**Wheel body for a light toy, without its tyre**

- Goes on a 2 mm steel axle with a flat, 1.5 mm over it. Datum: the axle's end.
- The end must act as the stop. At the rear, a collar's outer face lies 7.1 mm inboard, and the wheel pushes that collar into place. The collar is PP, 5.5 mm across and 3 mm long, and its 1.96 mm bore grips the axle too.
- A child pushes the wheel on by hand, with 100 N at most. Nothing else retains it.
- The tyre is a hollow rubber ring, 30 mm outside and 9 mm wide. Its two beads are 1.3 mm wide and 23.6 mm inside when free; the hollow between them is 6.4 mm wide and reaches 27.4 mm in diameter. It must not creep round or walk off.
- Load: 15 N when a hand leans on the toy right above the axle; drive torque up to about 5 mN m, at 160 rpm.
- The outer face is in full view and should look light and open.
- Indoors; 80,000 a year.

Keeping the wheel on and letting a child push it home pull against each other. The bore settles it: D-shaped, 1.9 mm on the 2 mm axle, but tight only over the last 3.4 mm. Before that it is 2.05 mm and just guides. PP is soft enough to bring the push to about 85 N, by estimate.

That is enough at the front, but at the rear the wheel drives the collar as well. With its 1.96 mm bore, the collar presses on the axle with some 15 MPa over about 12 mm², which at a friction of 0.2 adds about 35 N: 120 N in all, 20 N more than the child has. So the collar's designer is asked for a rear collar with a 2.1 mm bore, which slides; between the wheel and the toy's frame it needs no grip. That leaves the wheel's own 85 N, 15 N less than the child has, and the wheel keeps its full hold on the axle.

The rear collar has to be a second piece, because the 1.96 mm collar also holds the toy's hinge rod, by its grip alone, and must stay as it is there. The two should differ in colour, so that the child can tell them apart. The wheel's shape suits either.

The axle stops on a 1 mm floor, vented by a 1 mm hole. The floor lies under a centre sunk 0.9 mm, so the wheel's back comes 7.1 mm inboard and meets the collar.

The rim is 24.4 mm across at its middle and, with its draft, about 24.3 mm under the beads, which stretches them by just under 0.7 mm. Ten lugs, 0.6 mm high and 6.4 mm long, fill the hollow's width and hold the tyre sideways.

The wheel is moulded with an open back and a 2.2 mm face of five U-shaped spoke pairs. The rim is drafted 1° both ways from its middle, where the mould parts.

The part in FreeCAD (millimetres):

```python
"""Wheel. Five U-shaped spoke pairs round a sunk centre; the outer face lies at z = 0, the open back below it.
The axle's end, from which the brief measures, comes at z = -1.9; inboard is toward -z."""

import math

import FreeCAD as App
import Part
from FreeCAD import Vector

SHAFT_D = 2
FLAT_GRIP, FLAT_DEPTH = 0.1, 0.5  # the wheel goes by hand onto the axle's D-shaped end, and this grip alone keeps it on
FLAT_BORE = SHAFT_D - FLAT_GRIP
LEAD_IN = 0.3
BLEND = 0.4
DRAFT = 1
VENT_D = 1
WHEEL_W = 9
RIM_D = 24.4
SPOKES, SPOKE_W, FACE_T, FACE_SINK, CENTRE_R = 5, 1.2, 2.2, 0.9, 4.4
WINDOW_TIP, WINDOW_TIP_W, WINDOW_FLARE, WINDOW_CORNER, WINDOW_R, NUB_D = 4.8, 1.8, 20, 0.6, 10.9, 1.4
WHEEL_HUB_D, AXLE_SINK = 4.6, 1
WHEEL_LAND, WHEEL_MOUTH_D = 3.4, 2.05  # the bore grips only next to its floor, so that a hand can push it home
TYRE_WALL = 1.3
LUGS, LUG_H, LUG_W = 10, 0.6, 1  # on the rim, between the tyre's beads
ORIGIN, Z_AXIS = Vector(0, 0, 0), Vector(0, 0, 1)


def profile(points, y=0):
    """A face parallel to the XZ plane, from (x, z) points."""
    return Part.Face(Part.makePolygon([Vector(x, y, z) for x, z in points + points[:1]]))


def turned(points):
    """A solid of revolution about the z axis, from (radius, z) points."""
    return profile(points).revolve(ORIGIN, Z_AXIS, 360)


def polar(shape, count):
    """Copies of a shape, evenly spaced round the z axis."""
    return Part.makeCompound([shape.rotated(ORIGIN, Z_AXIS, 360 * i / count) for i in range(count)])


def hub_bore(z0, z1, floor, d):
    """A press bore with a lead-in at its mouth and a vented floor at z1; the flat lies toward +x."""
    r = d / 2
    end = [(r, z1 - floor - LEAD_IN), (r - LEAD_IN, z1 - floor), (VENT_D / 2, z1 - floor), (VENT_D / 2, z1)]
    bore = turned([(0, z0), (r + LEAD_IN, z0), (r, z0 + LEAD_IN)] + end + [(0, z1)])
    flat = Part.makeBox(SHAFT_D, 2 * SHAFT_D, z1 - z0 - floor, Vector(r - FLAT_DEPTH, -SHAFT_D, z0))
    return bore.cut(flat)


def wheel_window(grow):
    """The opening inside each of the five spoke pairs, grown all round."""
    tip = WINDOW_TIP - grow
    half = WINDOW_TIP_W / 2 + grow * math.tan(math.radians(45 - WINDOW_FLARE / 2))
    wide = half + (RIM_D / 2 - tip) * math.tan(math.radians(WINDOW_FLARE))
    points = [(tip, -half), (RIM_D / 2, -wide), (RIM_D / 2, wide), (tip, half), (tip, -half)]
    outline = Part.makePolygon([Vector(x, y, -FACE_T) for x, y in points])
    one = Part.Face(outline).extrude(Vector(0, 0, FACE_T))
    corners = [e for e in one.Edges
               if abs(e.CenterOfMass.z + FACE_T / 2) < 0.01 and e.CenterOfMass.x < tip + 0.01]
    return polar(one.makeFillet(WINDOW_CORNER + grow, corners), SPOKES)


def wheel_rim():
    """The rim's outside, drafted both ways from its middle, with the lugs that keep the tyre on."""
    r, middle, half = RIM_D / 2, -WHEEL_W / 2, WHEEL_W / 2 - TYRE_WALL
    lean = WHEEL_W / 2 * math.tan(math.radians(DRAFT))
    inset = half * math.tan(math.radians(DRAFT))
    lug = Part.makeWedge(-LUG_H, 0, -LUG_W / 2, -LUG_W / 2 + inset, -LUG_H + inset,
                         LUG_H, half, LUG_W / 2, LUG_W / 2 - inset, LUG_H - inset)
    lug = lug.rotated(ORIGIN, Vector(1, 0, 0), 90)
    outer = [e for e in lug.Edges if e.CenterOfMass.z > half - 0.01 and e.CenterOfMass.x > LUG_H / 2]
    lug = lug.makeChamfer(LEAD_IN, outer)
    lug = lug.fuse(lug.mirror(ORIGIN, Z_AXIS)).removeSplitter()
    rim = turned([(0, 0), (0, -WHEEL_W), (r - lean, -WHEEL_W), (r, middle), (r - lean, 0)])
    return rim.fuse(polar(lug.translated(Vector(r, 0, middle)), LUGS)).removeSplitter()


def wheel_mouth():
    """The part of the D-shaped bore that only guides the axle, with a ramp up to the land that grips."""
    land = -FACE_SINK - AXLE_SINK - WHEEL_LAND
    wall = [(WHEEL_MOUTH_D / 2, -WHEEL_W), (WHEEL_MOUTH_D / 2, land - LEAD_IN), (FLAT_BORE / 2, land)]
    mouth = turned([(0, land), (0, -WHEEL_W)] + wall)
    flat = profile([(SHAFT_D, land), (SHAFT_D, -WHEEL_W)] + [(r - FLAT_DEPTH, z) for r, z in wall], -SHAFT_D)
    return mouth.cut(flat.extrude(Vector(0, 2 * SHAFT_D, 0)))


lean = (WHEEL_W - FACE_T) * math.tan(math.radians(DRAFT))
rim, bore = wheel_rim(), hub_bore(-WHEEL_W, -FACE_SINK, AXLE_SINK, FLAT_BORE)
windows, spokes, mouth = wheel_window(0), wheel_window(SPOKE_W), wheel_mouth()

hollow = turned([(WHEEL_HUB_D / 2 - lean, -WHEEL_W), (WINDOW_R + lean, -WHEEL_W),
                 (WINDOW_R, -FACE_T), (WHEEL_HUB_D / 2, -FACE_T)])
hub_root = [e for e in hollow.Edges
            if isinstance(e.Curve, Part.Circle) and abs(e.Curve.Radius - WHEEL_HUB_D / 2) < 0.001]
hollow = hollow.makeFillet(BLEND, hub_root)

# openings between the pairs, only as deep as the sink over the centre
face = Part.makeCylinder(WINDOW_R, FACE_T, Vector(0, 0, -FACE_T))
centre = Part.makeCylinder(CENTRE_R, FACE_T - FACE_SINK, Vector(0, 0, -FACE_T))
gaps = face.cut(spokes).cut(centre)

# openings inside each pair
nub = Part.makeCylinder(NUB_D / 2, FACE_T, Vector(WINDOW_R, 0, -FACE_T))
windows = windows.common(face).cut(polar(nub, SPOKES))

wheel = rim.cut(hollow)
for opening in (gaps, windows, bore, mouth):
    wheel = wheel.cut(opening)

result = wheel.removeSplitter()
Part.show(result)
```
